The top of a walking toy's foot closes a sole that holds two ratchet rollers. It also keeps their loose parts in.

Datum: the foot's middle at floor level.
- The sole's rim is at 8.8 mm height, up to 53 mm wide, from 42 mm ahead to 37 behind. It has 4.9 mm sockets, 1.2 mm deep, at 35 ahead on the centre line and 21 behind, 15.2 to each side. Tapping screws, 2.3 mm thick and 8 long, come up through them, with their heads seated 2.7 mm below the rim.
- Roller axles, 2 mm thick and 22 long, lie at 7 mm height, 24 ahead and 18 behind, in slots open upward. The rollers are 18 wide.
- Pawls pivot 7.5 mm behind and 6.5 above each axle on 2.4 mm pegs, 22 long, also in open slots. Each must stop at 14 degrees of lift, where its back is 17.1 mm high, 2.9 mm behind the axle.
- Two leg links with hubs 24 mm wide enter from above, and swing 6.9 degrees to each side of upright. One pivots 3 ahead and 21.6 high and is 8.4 mm from front to back; the other pivots 9.5 behind and 15.6 high and is 4.8 mm. Their pins, 30 long, sit in lugs of the sole that reach 25 mm high and 14.8 mm to each side.
- The leg's round ankle walls, 12.3 mm in radius, stand 19.2 mm to each side. With the leg upright their centre is 1 behind and 24.4 high.
- The toy weighs 350 g, and its axles press up against this part.
- A child may pull at it with 70 N.
- 200,000 a year.

One ABS moulding does the covering and the keeping, so the axles and pawls need no clips. Its wall is 1.6 mm, but 1.1 mm in the sunk band round the toe and 2.2 mm at the raised plate ahead of it. A solid instep would be 3.3 mm thick, twice the wall, and would sink as it cools. So the raised instep is hollowed from below by 1.7 mm, 1.6 mm inside its edges, which leaves 1.6 mm there too.

Ribs reach down to 8.05 mm over the axle ends and to 14.85 mm over the pawl pegs. That leaves 0.05 and about 0.15 mm, enough to turn and too little to escape. As the slots are open upward, the four ribs over the axles also carry the toy: 3.4 N if it stands on one foot, or about 0.9 N each. A further rib over each pawl ends at 17.1 mm, so a pawl stops at 14 degrees and falls back on its ratchet after the toy has been upside down.

The ankle window is 28 mm wide and 24 mm long and widens upward. It lets the hubs through and clears both links at the ends of their swing. The sides are scooped in to 18.9 mm, at least 0.3 mm clear of the ankle walls.

Three posts fit the sole's sockets and take screws from below. A 70 N pull at the middle is about 23 N for each. At the rim it is worse: at the toe the front screw takes 70 × 63 / 56 = 79 N, and beside a rear screw that one takes 70 × 39.6 / 30.4 = 91 N. Each screw stands 6.5 mm deep in its post, 4.7 mm of it with full thread. There 91 N shears 34 mm² of ABS at 2.7 MPa, far below the 20 MPa or so that it bears, so the posts hold. One shape serves both feet, as it is symmetrical.

CAD program (build123d, mm):

```python
"""Foot upper."""

import functools
import math
from bisect import bisect
from itertools import accumulate
from build123d import *

WALL = 1.6
DRAFT = 1.0
PIN_DRAFT = 0.9
BORE_DRAFT = 0.6
SKIN_DRAFT = 1.5
PAST = 0.5  # how far a room reaches past its seam
AXLE_D = 2  # steel roller axles
PILOT = 1.8
PILOT_DEPTH = 16.5
POST = 4.8
SHOULDER = 6.2
SPIGOT = 1.2
ANKLE_GAP = 19.2
SOLE_Z = 8.8
SHOE = ((-42, -26, 26, 0, 26, 2), (-16, -26.5, 26.5, 0, 31, 2), (0, -26, 26, 0, 33, 2), (37, -23.5, 23.5, 0, 30, 2.2))
SHOE_ENDS = ((24, "dome"), (18, "dome"))
SCOOP = [(-17.5, 38), (-12.8, 11, 11), (14.8, 11, 11), (19.5, 38)]  # for the ankle discs
TOE_BAND = [(7.5, -19.5), (17, -20.3), (22, -17), (30, -13), (30, -20), (23, -24), (16.5, -26.6), (8, -28.8)]
TOE_PLATE = [(8.1, -28.5), (6.8, -35.5, 1.5)]
INSTEP = (7.4, -19.8, -11)
FOOT_WINDOW = (14, -9.4, 14.5)
FOOT_SCREWS = [(0, -35), (-15.2, 21), (15.2, 21)]
ROLLERS = (-24, 18)
ROLLER_D = 14
ROLLER_W = 18
RATCHET_R = (5.3, 6.3)
PAWL_AT, PAWL_D = (7.5, 6.5), 2.4  # from its roller's axle
PAWL_LIFT, PAWL_BACK = 14, (-4.6, 2.6, 3)  # it clears the teeth at 7 degrees and meets a rib of the foot at this; the round of its back


def tan(degrees):
    return math.tan(math.radians(degrees))


def polar(radius, degrees):
    return radius * math.cos(math.radians(degrees)), radius * math.sin(math.radians(degrees))


def section(y, x0, x1, seam, high, n, tilt):
    """Half of a superellipse from x0 to x1 on the seam, high above it. n: 2 an ellipse, 3 full. It leans in by the draft."""
    x, wide = (x0 + x1) / 2, (x1 - x0) / 2
    lean = min(tan(SKIN_DRAFT) * abs(high), 0.6 * wide)
    turns = [k * math.pi / 200 for k in range(201)]
    rise = [math.sin(t) ** (2 / n) if 0 < k < 200 else 0 for k, t in enumerate(turns)]
    fine = [Vector(x + (wide - lean * r) * math.copysign(abs(math.cos(t)) ** (2 / n), math.cos(t)), y + tilt * abs(high) * r, seam + high * r) for t, r in zip(turns, rise)]
    run = [0, *accumulate((b - a).length for a, b in zip(fine, fine[1:]))]
    spots = [(bisect(run, s := run[-1] * k / 12) - 1, s) for k in range(1, 12)]
    points = [fine[0], *(fine[i] + (fine[i + 1] - fine[i]) * ((s - run[i]) / (run[i + 1] - run[i])) for i, s in spots), fine[-1]]
    ways = [Vector(-lean, way * tilt * abs(high), way * high).normalized() * (run[-1] / 12) for way in (1, -1)]
    return Edge.make_spline(points, ways, parameters=list(range(13)), scale=False)


def between(rows, y):
    k = min(max(bisect([r[0] for r in rows], y), 1), len(rows) - 1)
    a, b = rows[k - 1], rows[k]
    return [u + (v - u) * (y - a[0]) / (b[0] - a[0]) for u, v in zip(a, b)]


def faired(rows):
    """Many rows on a fair curve that starts and ends at the given ones and rounds off the corners between them."""
    for _ in range(5):
        cuts = [[u + (v - u) * t for u, v in zip(a, b)] for a, b in zip(rows, rows[1:]) for t in (0.25, 0.75)]
        rows = [rows[0], *cuts[1:-1], rows[-1]]
    return rows


def closed(row, left, how, inset):
    """A row that lies so far from an end which closes over a depth: as a "dome", a "ridge" that keeps most of its width, or "flat" with an edge of that radius."""
    if not how or left >= (depth := max(how[0] - inset, 1)):
        return row
    y, x0, x1, high, n = row
    x, f = (x0 + x1) / 2, 0.12 + 0.88 * math.sqrt(max(1 - (1 - left / depth) ** 2, 0))
    fx, fz, edge = {"dome": (f, f, 0), "ridge": (0.75 + 0.25 * f, f, 0), "flat": (1, 1, depth * (1 - f))}[how[1]]
    return [y, x + (x0 - x) * fx + edge, x + (x1 - x) * fx - edge, high * fz - edge, n]


def even(rows):
    """Rows at even steps along the outline."""
    run = [0, *accumulate(math.hypot(b[0] - a[0], max(abs(v - u) for u, v in zip(a[1:4], b[1:4]))) for a, b in zip(rows, rows[1:]))]
    count = min(max(round(run[-1] / 3.5), 14), 30)
    return [between([[s, *r] for s, r in zip(run, rows)], run[-1] * k / count)[1:] for k in range(count + 1)]


@functools.cache
def body(rows, side, inset=0, start=None, end=None, seam=(0, 0)):
    """The half of a smooth solid on that side of its seam, lofted along y over rows (y, x0, x1, z0, z1, n) and set in by inset.
    The seam lies at z = seam[0] + seam[1] * y; a body that is set in reaches a little past it. start, end: see closed; None cuts square."""
    level = lambda y: seam[0] + seam[1] * y
    rows = faired([(y, x0, x1, abs((z1 if side > 0 else z0) - level(y)), n[side > 0] if isinstance(n, tuple) else n) for y, x0, x1, z0, z1, n in rows])
    low, top, fine = rows[0][0] + inset, rows[-1][0] - inset, []
    for k in range(201):
        y = low + (top - low) * (1 - math.cos(k * math.pi / 200)) / 2
        a, r, b = (between(rows, y + d) for d in (-1, 0, 1))
        r[1:4] = [r[i] + inset * math.hypot(1, (b[i] - a[i]) / 2) * (1 if i == 1 else -1) for i in (1, 2, 3)]
        fine.append(closed(closed(r, y - low, start, inset), top - y, end, inset))
    past, middle, reach = PAST * (inset > 0), (low + top) / 2, (top - low) / 2
    ribs = [section(y, x0, x1, level(y) - side * past, side * (high + past), n, tan(DRAFT) * (middle - y) / reach) for y, x0, x1, high, n in even(fine)]
    skin = Shell.make_loft([Wire([rib]) for rib in ribs]).face()
    rims = skin.edges().sort_by(lambda e: abs(e.position_at(0).Y - e.position_at(1).Y))
    chords = [Edge.make_line(e @ 0, e @ 1) for e in rims[:2]]
    solid = Solid(Shell([skin, *(Face(Wire([e, c])) for e, c in zip(rims, chords)), Face(Wire([*rims[2:], *chords]))]))
    return solid if solid.volume > 0 else Solid(Shell([-face for face in solid.faces()]))


def outline(points, z=0, inset=0):
    """A closed wire at height z through corners (x, y) or (x, y, radius), set in by inset."""
    area = sum(a[0] * b[1] - a[1] * b[0] for a, b in zip(points, [*points[1:], points[0]]))
    points = list(points if area > 0 else points[::-1])
    corners = []
    for a, b, c in zip([points[-1], *points], points, [*points[1:], points[0]]):
        p = Vector(b[0], b[1], z)
        u, v = (p - Vector(a[0], a[1], z)).normalized(), (Vector(c[0], c[1], z) - p).normalized()
        turn = math.atan2(u.cross(v).Z, u.dot(v))
        inward = Vector(0, 0, 1).cross(u + v).normalized()
        p += inward * inset / math.cos(turn / 2)
        r = math.copysign(max(b[2] - math.copysign(1, turn) * inset, 0.2), turn) if len(b) > 2 else 0
        corners.append((p - u * r * math.tan(turn / 2), p + inward * r * (1 / math.cos(turn / 2) - 1), p + v * r * math.tan(turn / 2)))
    edges = []
    for (a, m, b), (c, _, _) in zip(corners, [*corners[1:], corners[0]]):
        edges += [Edge.make_line(b, c)] if a == b else [Edge.make_three_point_arc(a, m, b), Edge.make_line(b, c)]
    return Wire(edges)


def prism(points, z0, z1, draft=DRAFT, inset=0):
    """An outline drawn from z0 to z1; it narrows on its way by the draft (and widens by a negative one)."""
    return Solid.make_loft([outline(points, z0, inset), outline(points, z1, inset + tan(draft) * abs(z1 - z0))], ruled=True)


def oblong(x0, x1, y0, y1, r=0):
    return [(x, y, r) if r else (x, y) for x, y in ((x0, y0), (x1, y0), (x1, y1), (x0, y1))]


def both(points):
    """A symmetric outline from its half at +x."""
    return [*points, *((-p[0], *p[1:]) for p in reversed(points) if p[0])]


def turned(profile, at=(0, 0), way="z"):
    """A profile of (radius, height) revolved about an axis along z through at, or about x or y."""
    axis = Axis.Z if way == "z" else Axis.X if way == "x" else Axis.Y
    spot = {"z": lambda r, h: (r, 0, h), "x": lambda r, h: (h, r, 0), "y": lambda r, h: (r, h, 0)}[way]
    return Solid.revolve(Face(Wire.make_polygon([spot(r, h) for r, h in profile])), 360, axis).moved(Pos(*at))


def raised(points, skin, z0, z1):
    """A raised panel: what lies within an outline and inside the solid skin."""
    return prism(points, z0, z1) & skin


def sunk(points, skin, z0, z1):
    """The cutter of a sunk panel: what lies within an outline and outside the solid skin."""
    return prism(points, z0, z1, -DRAFT) - skin


def block(x0, x1, y0, y1, z0, z1):
    return prism(oblong(x0, x1, y0, y1), z0, z1, 0)


def rib(x0, x1, y0, y1, tip, root):
    """A rib, or the blade of steel that leaves a slot: of that size at its tip, and thicker towards its root."""
    return prism(oblong(x0, x1, y0, y1), tip, root, -DRAFT)


def post(at, tip, root, shoulder=None):
    """The boss that a screw cuts its thread in; from the shoulder on it is thick enough to clamp a plate."""
    way, slope = math.copysign(1, root - tip), tan(PIN_DRAFT)
    seat = tip + way * SPIGOT if shoulder is None else shoulder
    step = [] if shoulder is None else [(SHOULDER / 2, seat)]
    nose, wide = POST / 2 - (tan(BORE_DRAFT) * abs(seat - tip) if step else 0), (SHOULDER if step else POST) / 2 + slope * abs(root - seat)
    deep = min(abs(root - tip) - 0.1, PILOT_DEPTH)
    pilot = [(0, root), (0, tip + way * deep), (PILOT / 2 - tan(BORE_DRAFT) * deep, tip + way * deep), (PILOT / 2, tip)]
    return turned([(nose - 0.3, tip), (nose, tip + way * 0.3), (POST / 2, seat), *step, (wide, root), *pilot], at)


def shell(outside, room, inside, proud=(), seam=Plane.XY, side=1, openings=()):
    """A half shell: the room and the openings are taken out of it but for the ribs and bosses inside. The proud ones also stand out past the seam."""
    with BuildPart() as core:
        add([room, *openings])
        if inside or proud:
            add([*inside, *proud], mode=Mode.SUBTRACT)
    with BuildPart() as half:
        add(outside)
        add(core.part, mode=Mode.SUBTRACT)
        if tips := [tip for boss in proud for tip in (boss - seam * block(-300, 300, -300, 300, 0, side * 300)).solids()]:
            add(tips)
    return half.part


def shoe(inset=0):
    return body(SHOE, 1, inset, *SHOE_ENDS, (SOLE_Z, 0))


def foot_form(inset=0):
    scoop = prism(SCOOP, 10, 35, 0, -inset).moved(Plane.YZ.location) & prism(oblong(ANKLE_GAP - 0.3 - inset, 40, -40, 40), SOLE_Z - 1, 40, -DRAFT)
    with BuildPart() as form:
        add(shoe(inset))
        add([scoop, scoop.mirror(Plane.YZ)], mode=Mode.SUBTRACT)
    return form.part


def foot_window(grown=0):
    return prism(oblong(-FOOT_WINDOW[0], FOOT_WINDOW[0], *FOOT_WINDOW[1:], 2), 20, 40, -DRAFT, -grown)


def pawl_outline():
    x, y = PAWL_AT
    nose = polar(RATCHET_R[0] + 0.07, 93.2)
    return [(nose[0] - x, nose[1] - y), (-5.3, 0.15), (-1.2, -1.2), (1.6, -1.6, 1.2), (1.6, 1.6, 1.2), PAWL_BACK, (nose[0] - x - 0.05, 1.7, 0.8)]


def pawl_stop(y):
    """The rib that a pawl meets when the robot is turned over, so that it always falls back on its ratchet."""
    lifted = outline(pawl_outline()).rotate(Axis.Z, -PAWL_LIFT).bounding_box().max.Y
    middle = y + PAWL_AT[0] + PAWL_BACK[0]
    return rib(-0.5, 0.5, middle - 2.5, middle + 2.5, ROLLER_D / 2 + PAWL_AT[1] + lifted, 40)


axle, pawl = ROLLER_D / 2 + AXLE_D / 2 + 0.05, ROLLER_D / 2 + PAWL_AT[1] + PAWL_D / 2 + 0.15
w = ROLLER_W / 2
with BuildPart() as skin:
    add(foot_form())
    add(sunk(both(TOE_BAND), shoe(0.5), SOLE_Z - 1, 40), mode=Mode.SUBTRACT)
    add([raised(both(TOE_PLATE), shoe(-0.6), 15, 40), raised(oblong(-INSTEP[0], INSTEP[0], *INSTEP[1:], 1), shoe(-1.7), 25, 40)])
# Ribs that shut the roller axles and the pawls in
caps = [rib(*sorted((hand * (w + 0.7), hand * (w + 2))), y - 2.5, y + 3.8, axle, 40) for hand in (1, -1) for y in ROLLERS]
keepers = [rib(*sorted((hand * (w + 0.7), hand * (w + 2))), y + 3, y + PAWL_AT[0] + 2, pawl, 40) for hand in (1, -1) for y in ROLLERS]
# Under the raised instep, to keep the wall even
hollow = prism(oblong(-INSTEP[0], INSTEP[0], *INSTEP[1:], 1), 25, 40, DRAFT, WALL) & shoe(WALL - 1.7)
with BuildPart() as upper:
    add(shell(skin.part, foot_form(WALL), [*keepers, *map(pawl_stop, ROLLERS)], [*caps, *(post(at, SOLE_Z - SPIGOT, 40) for at in FOOT_SCREWS)], Plane.XY.offset(SOLE_Z), openings=[hollow]))
    add(foot_window(), mode=Mode.SUBTRACT)

result = upper.part
```
